Hoses and sensor leads cross the back of a walking robot at each pair of hips, and need something firm to be tied to.
- The part lies on a round body of 250 mm diameter, in the plane of the hips.
- It carries four adhesive cable-tie mounts, 13 mm square, at 38° and 71° above the level on both sides.
- An M4 thread is available in a bulkhead under the body's skin, at 8° above the level on each side.
- Hip brackets reach up to 3° below the level; the part must end above them.
- A grommet flange of 25 mm diameter stands on top of the body, its centre 32 mm from the hip plane.
- Load: a few newtons from hoses that move with the legs. Indoor use.
- Two a year.

A few newtons need no section to speak of, so a flat strip is enough: 12 mm wide and 1.5 mm thick, in 5052-H32, which rolls without cracking. It is laser-cut, rolled to the body's 125 mm radius, and its edges are broken so that they don't chafe the hoses.

The strip runs over the top from 4° on one side to 4° on the other. That leaves 7° of arc, about 15 mm, to the hip brackets. One 4.5 mm hole near each end, at 8°, takes an M4 screw into the bulkhead, so the same screws hold strip and skin. The hole's centre is about 9 mm from the strip's end. Half the width is 6 mm, which stays well clear of the grommet flange, whose edge is 19.5 mm from the hip plane. The mounts overhang the strip by 0.5 mm on each side.

The model, in CadQuery:

```python
"""Hoop. The origin is on the body's axis in the plane of the hips, with y up and z along the body."""

import math
import cadquery as cq

SHELL_D = 250
HOOP_W, HOOP_T = 12, 1.5
HOOP_SCREW_ANGLE, HOOP_END_ANGLE = 8, 4
SHELL_R = SHELL_D / 2


def polar(radius, degrees):
    return radius * math.cos(math.radians(degrees)), radius * math.sin(math.radians(degrees))


CLEAR = {3: 3.4, 4: 4.5, 5: 5.5, 6: 6.6, 8: 8.4, 10: 10.2}
BOTH = (1, -1)


def flank(degrees, side):
    return degrees if side > 0 else 180 - degrees


def arc_strip(thickness, width, start):
    """A strip that lies on the shell, over its top, from that angle on one side to the same on the other."""
    return (
        cq.Workplane("XZ")
        .moveTo(SHELL_R + thickness / 2, 0)
        .rect(thickness, width)
        .revolve(180 - 2 * start, (0, 0, 0), (0, 1, 0))
        .rotate((0, 0, 0), (0, 0, 1), start)
    )


hoop = arc_strip(HOOP_T, HOOP_W, HOOP_END_ANGLE)
for side in BOTH:
    angle = flank(HOOP_SCREW_ANGLE, side)
    plane = cq.Plane(
        origin=(*polar(SHELL_R - 1, angle), 0),
        xDir=(0, 0, 1),
        normal=(*polar(1, angle), 0),
    )
    hoop = hoop.cut(cq.Workplane(plane).circle(CLEAR[4] / 2).extrude(HOOP_T + 2))

result = hoop
```
